This piece fixes a trailer jockey wheel's upright 48 mm tube to the drawbar, whose flat face lies 33 mm behind the tube's axis and has two holes for M10 bolts, 52.5 mm either side of it. A jaw 42 mm wide hinges on it, on an 8 mm spring pin parallel to the tube, 35 mm to the left of the axis and 15 mm behind it; 30 mm to the right, a nut with a 13 mm pilot, welded on from the front, takes the closing screw, square to the drawbar. The screw pulls with up to 5.7 kN, and the tube brings 1,500 N along its axis and a moment of 195 Nm from any side. It works outdoors in salt spray, and 60,000 are needed a year.

The tube must be held against tipping as well as sliding, so I make a channel whose two flanges both seat it. They are 47 mm apart between their middles, which turns 195 Nm into a pair of forces of 4.1 kN. Blanking and pressing 4 mm S355MC suits the volume, and zinc suits the salt. The bends are 3.5 mm in radius inside; this cold-forming grade allows 2 mm, where plain S355 may crack.

The flanges stand 43 mm apart inside, leaving the jaw 0.5 mm a side. Their seats are cut to 48.2 mm and stop 3 mm short of the tube's axis, so the tube enters from the front. The pivot holes are 8 mm, tight on the spring pin, with 8 mm of metal to the front edge.

A pad 1.2 mm high, pressed towards the tube, stiffens the web. It also keeps the end of the nut's pilot clear of the drawbar. The pilot hole is 13.2 mm, and the bolt holes are 11 mm.

The model, in FreeCAD:

```python
"""Clamp base. A channel whose flanges seat the tube; the origin is on the tube's axis."""

import FreeCAD as App
import Part
from FreeCAD import Vector
from math import radians, tan

BASE_T = 4
BASE_BEND = 3.5
BASE_L, BASE_W, BASE_BACK, BASE_FRONT, BASE_TOP_L, BASE_SEAT_D = 131, 51, 33, 3, 100, 48.2
MOUNT_PITCH, MOUNT_HOLE = 105, 11
PAD_L, PAD_W, PAD_H, PAD_CORNER, PAD_SLOPE, PAD_BEND = 123, 26, 1.2, 6, 30, 2
PIVOT_X = -35
PIVOT_Y = 15
PIVOT_D = 8
LEVER_X = 30
PILOT_HOLE = 13.2


def pad_edges(shape, y):
    """The edges around the pad that lie at height y."""
    return [
        e for e in shape.Edges
        if all(abs(v.Y - y) < 0.001 and abs(v.Z) < PAD_W / 2 + 0.001 for v in e.Vertexes)
    ]


def base_form(skin):
    """The room inside the base's channel or, with the sheet as skin, its outside. A raised pad stiffens the web."""
    back = BASE_BACK - BASE_T + skin
    floor = back - PAD_H

    # The pad is a cross of two wedges with a quarter cone in each corner
    x, z = PAD_L / 2 - PAD_CORNER, PAD_W / 2 - PAD_CORNER
    r_back = PAD_CORNER - skin * tan(radians(PAD_SLOPE / 2))
    r_floor = r_back - PAD_H / tan(radians(PAD_SLOPE))
    along = Part.makeWedge(
        -x, floor, -z - r_floor, -z - r_back, -x,
        x, back, z + r_floor, z + r_back, x,
    )
    across = Part.makeWedge(
        -x - r_floor, floor, -z, -z, -x - r_back,
        x + r_floor, back, z, z, x + r_back,
    )
    cone = Part.makeCone(r_floor, r_back, PAD_H, Vector(0, 0, 0), Vector(0, 0, 1), 90)
    cone.rotate(Vector(0, 0, 0), Vector(1, 0, 0), -90)
    corners = [
        cone.rotated(Vector(0, 0, 0), Vector(0, 1, 0), turn).translated(Vector(cx, floor, cz))
        for turn, cx, cz in ((0, x, -z), (90, -x, -z), (180, -x, z), (270, x, z))
    ]
    pad = along.multiFuse([across] + corners).removeSplitter()

    length, width = BASE_L + 4 * BASE_T, BASE_W - 2 * (BASE_T - skin)
    form = Part.makeBox(length, 2 * back, width, Vector(-length / 2, -back, -width / 2))
    bends = [
        e for e in form.Edges
        if e.BoundBox.XLength > 1 and e.CenterOfMass.y > back - 0.001
    ]
    form = form.makeFillet(BASE_BEND + skin, bends).cut(pad)
    form = form.makeFillet(PAD_BEND + BASE_T - skin, pad_edges(form, floor))
    return form.makeFillet(PAD_BEND + skin, pad_edges(form, back))


points = [
    Vector(x, y, -BASE_W)
    for x, y in [
        (-BASE_TOP_L / 2, BASE_FRONT),
        (BASE_TOP_L / 2, BASE_FRONT),
        (BASE_L / 2, BASE_BACK - 2 * BASE_T),
        (BASE_L / 2, BASE_BACK),
        (-BASE_L / 2, BASE_BACK),
        (-BASE_L / 2, BASE_BACK - 2 * BASE_T),
    ]
]
profile = Part.Face(Part.makePolygon(points + points[:1])).extrude(Vector(0, 0, 2 * BASE_W))
seat = Part.makeCylinder(BASE_SEAT_D / 2, 2 * BASE_W, Vector(0, 0, -BASE_W))
pivot = Part.makeCylinder(PIVOT_D / 2, 2 * BASE_W, Vector(PIVOT_X, PIVOT_Y, -BASE_W))
mounts = [
    Part.makeCylinder(MOUNT_HOLE / 2, 2 * BASE_BACK, Vector(x, 0, 0), Vector(0, 1, 0))
    for x in (-MOUNT_PITCH / 2, MOUNT_PITCH / 2)
]
pilot = Part.makeCylinder(PILOT_HOLE / 2, 2 * BASE_BACK, Vector(LEVER_X, 0, 0), Vector(0, 1, 0))

base = base_form(BASE_T).cut(base_form(0)).common(profile.cut(seat))
for hole in [pivot, *mounts, pilot]:
    base = base.cut(hole)

result = base.removeSplitter()
Part.show(result)
```
